Two upright walls join the floor and the shoulder deck of a robot's chest, 248 mm apart. A battery slides in between them from behind.

Lengths count backward from the shoulder line, heights from the floor.
- The wall may be 10 mm thick.
- Floor screws, M5: −34, 45 and 110 mm. Deck screws, M5: −30, 66 and 110 mm.
- A cross wall meets the inside at 21 mm, with M3 screws through at heights 8, 126 and 240.
- Back panel: M4 into the rear edge at 122 mm, heights 156 and 224.
- A battery guide 50 mm long sits 4 mm deep in the inner face, held by M3 from outside at 68 and 94 mm, height 144.4.
- Cable clips, M4: at 6 mm, height 241, and at −24 mm, height 126.
- If one tether catches the robot, 1.4 kN pulls up on one wall, at the shoulder line.
- Left and right should be the same part. 60 a year.

The load is small and the screws are many, so the threads shape this part. It is a 10 mm plate of 6061, 167 × 248 mm, cut to outline and then pocketed on the mill.

The top and bottom bars are 16 mm high, because an M5 thread 10 mm deep needs 12.4 mm with its core hole. The rear bar is 14 mm wide for the back panel's M4. A 10 mm bar at mid-height takes the cross wall's middle screw and a cable clip. Between these bars, two windows open the front half for light weight and for access.

Beside the battery I keep a closed web of 2 mm. The pockets are 4 mm deep from both faces: the inner one seats the guide, the outer one its screw heads. Having both makes the plate the same from either side, so one part serves left and right.

At the windows about 380 mm² remain, but most of that lies behind the shoulder line, where the tether pulls. The front bar, 7 × 10 mm, therefore takes about 1 kN of the 1.4 kN. That is 14 MPa, and 6061-T6 yields at about 240 MPa.

The part in FreeCAD (millimetres):

```python
"""Side frame. Drawn about its middle plane: one piece for both sides.

Y counts backward from the shoulder line. The floor's top face, height 0 in the brief, is at Z = 80.
"""

import FreeCAD as App
import Part
from FreeCAD import Vector

PITCH = {2: 0.4, 2.5: 0.45, 3: 0.5, 4: 0.7, 5: 0.8, 6: 1, 8: 1.25, 10: 1}  # M10 is fine
CLEARANCE = {2: 2.4, 2.5: 2.9, 3: 3.4, 4: 4.5, 5: 5.5, 6: 6.6}
FLOOR_Z, DECK_Z, CHEST_PLATE_T = 72, 328, 8
FLOOR_TOP = FLOOR_Z + CHEST_PLATE_T
CHEST_Y = (-55, 122)
FRAME_X = (108, 118)
BULKHEAD_Y = (18, 24)
BATTERY = (2 * FRAME_X[0] - 1, 76, 140)
WAY = {"+x": Vector(1, 0, 0), "-x": Vector(-1, 0, 0), "+y": Vector(0, 1, 0), "-y": Vector(0, -1, 0), "+z": Vector(0, 0, 1), "-z": Vector(0, 0, -1)}


def oblong(x0, x1, y0, y1, z0, z1, r):
    """A block whose edges along X are rounded."""
    box = Part.makeBox(x1 - x0, y1 - y0, z1 - z0, Vector(x0, y0, z0))
    return box.makeFillet(r, [e for e in box.Edges if abs(e.tangentAt(e.FirstParameter).x) > 0.9])


def drill(places, way, d, depth):
    """Holes that start at places and run along way."""
    return [Part.makeCylinder(d / 2, depth, p, WAY[way]) for p in places]


def tap(places, way, m, depth, through=False):
    holes = drill(places, way, m, depth)
    if not through:
        holes += drill(places, way, m - PITCH[m], depth + 3 * PITCH[m])
    return holes


t = (FRAME_X[1] - FRAME_X[0]) / 2
CLIPS = {"shoulder": Vector(t, 6, 321), "supply": Vector(t, -24, 206)}
FRAME_FRONT = -45
FRAME_FEET = [Vector(0, y, FLOOR_TOP) for y in (-34, 45, 110)]
FRAME_HEADS = [Vector(0, y, DECK_Z) for y in (-30, 66, 110)]
BULKHEAD_SCREWS = [Vector(t, sum(BULKHEAD_Y) / 2, z) for z in (88, 206, 320)]
BACK_SCREWS = [Vector(0, CHEST_Y[1], z) for z in (236, 304)]
BATTERY_TOP = FLOOR_TOP + BATTERY[2]
FRAME_WEB, GUIDE_Y, GUIDE_H, GUIDE_PLAY = 2, (56, 106), 8, 0.4  # guides over the pack
GUIDE_SCREWS = [Vector(t, y, BATTERY_TOP + GUIDE_PLAY + GUIDE_H / 2) for y in (GUIDE_Y[0] + 12, GUIDE_Y[1] - 12)]

frame = oblong(-t, t, FRAME_FRONT, CHEST_Y[1], FLOOR_TOP, DECK_Z, 2)
cuts = []
for z0, z1 in ((96, 201), (211, 312)):
    cuts.append(oblong(-t, t, FRAME_FRONT + 7, 48, z0, z1, 9))
for x0, x1 in ((-t, -FRAME_WEB / 2), (FRAME_WEB / 2, t)):
    cuts.append(oblong(x0, x1, 54, 108, 96, 312, 9))
cuts += tap(FRAME_FEET, "+z", 5, 10)
cuts += tap(FRAME_HEADS, "-z", 5, 10)
cuts += tap(BACK_SCREWS, "-y", 4, 9)
cuts += drill(BULKHEAD_SCREWS + GUIDE_SCREWS, "-x", CLEARANCE[3], 2 * t)
cuts += tap([CLIPS[name] for name in ("shoulder", "supply")], "-x", 4, 2 * t, through=True)

result = frame.cut(cuts).removeSplitter()
Part.show(result)
```
